Between the battery bay and the mast bay of a driverless stacker stands a cross wall, 150 a year. It is welded to side walls whose inner faces are at x ±388 and to a floor at z 45 (x from the truck's middle, z from the ground). The battery behind it fills x ±312 from z 305 to 932, pushes on it with about 1 kN in hard braking, and needs at least 320 cm² of air inlet low in its bay. Two floor ribs at x ±120, 30 mm high here, press down with up to 3 kN each. A lid lies flat at z 958 over the whole width, and its turned-down edges end just over the side walls, whose tops are at z 922 here; M5 screws hold it at x ±200. An M22 hydraulic fitting passes at x 335, z 580, and a cable loom in a 24 mm grommet at x 362, z 700.

Air can only enter where the battery doesn't block it, in the strips outside x ±312. I cut a 58 mm wide window into each: 390 mm tall on the left, and 230 mm on the right, where it must end under the hose and loom holes. Together they open 357 cm². Their corners are rounded by 12 mm.

The wall is 10 mm S355, laser-cut like the plates that it is welded to. That thickness takes an M5 thread in the top edge, 14 mm deep, with 2.5 mm of steel on either side, so the lid needs no welded nuts. Below z 320 the plate stays whole, which lets the ribs' load pass into floor and side walls.

The 22.5 mm hole clears the fitting's thread, and the 24 mm hole takes the grommet. The upper corners are cut off from x ±346 down to z 915 at the walls, which leaves a gap of about 11 cm² under the lid at each. The lid's turned-down edges don't call for that: they hang over the side walls, and would clear square corners too.

The part in CadQuery (millimetres):

```python
"""Mid bulkhead, drawn lying flat: x from the truck's middle, y up from the ground, z from the front face toward the battery."""

import cadquery as cq

SIDES = (-1, 1)
HALF = 400
FLOOR_Z = 35
FLOOR_T = 10
DECK = FLOOR_Z + FLOOR_T
PANEL_T = 2
WALL_T = 10
WALL_X = HALF - PANEL_T - WALL_T
SKIRT_END = 92
SEAM_Y = 548
WALL_END = 1153
WALL_TOP = [(WALL_END, 883), (SEAM_Y, 920), (330, 934), (SKIRT_END, 938)]
REAR_BULK_Y, REAR_BULK_T = 205, 12
MID_BULK_Y, MID_BULK_T = 511, 10
LID_TOP = 961
LID_T = 3
LID_NECK = 346
LID_SCREWS = [(s * 200, y) for y in (REAR_BULK_Y + REAR_BULK_T / 2, MID_BULK_Y + MID_BULK_T / 2) for s in SIDES]
AIR_INLETS = [(-378, -320, 320, 710), (320, 378, 320, 550)]
HOSE_X, HOSE_Z = 335, 580
LOOM_X, LOOM_Z, LOOM_WAY = 362, 700, 24


def mirrored(half):
    """The points of a right half, followed by their mirror image."""
    return half + [(-x, y) for x, y in reversed(half)]


def oblong(x0, x1, y0, y1, r):
    return (
        cq.Workplane("XY")
        .box(x1 - x0, y1 - y0, MID_BULK_T, centered=False)
        .edges("|Z")
        .fillet(r)
        .translate((x0, y0, 0))
    )


def make_mid_bulkhead():
    shoulder = WALL_TOP[1][1] - 5
    part = (
        cq.Workplane("XY")
        .polyline(mirrored([(WALL_X, DECK), (WALL_X, shoulder), (LID_NECK, LID_TOP - LID_T)]))
        .close()
        .moveTo(LOOM_X, LOOM_Z)
        .circle(LOOM_WAY / 2)
        .moveTo(HOSE_X, HOSE_Z)
        .circle(22.5 / 2)
        .extrude(MID_BULK_T)
    )
    for inlet in AIR_INLETS:
        part = part.cut(oblong(*inlet, 12))
    lid_holes = (
        cq.Workplane("XZ", origin=(0, LID_TOP - LID_T, MID_BULK_T / 2))
        .pushPoints([(x, 0) for x, _ in LID_SCREWS[:2]])
        .circle(5 / 2)
        .extrude(14)
    )
    return part.cut(lid_holes)


result = make_mid_bulkhead()
```
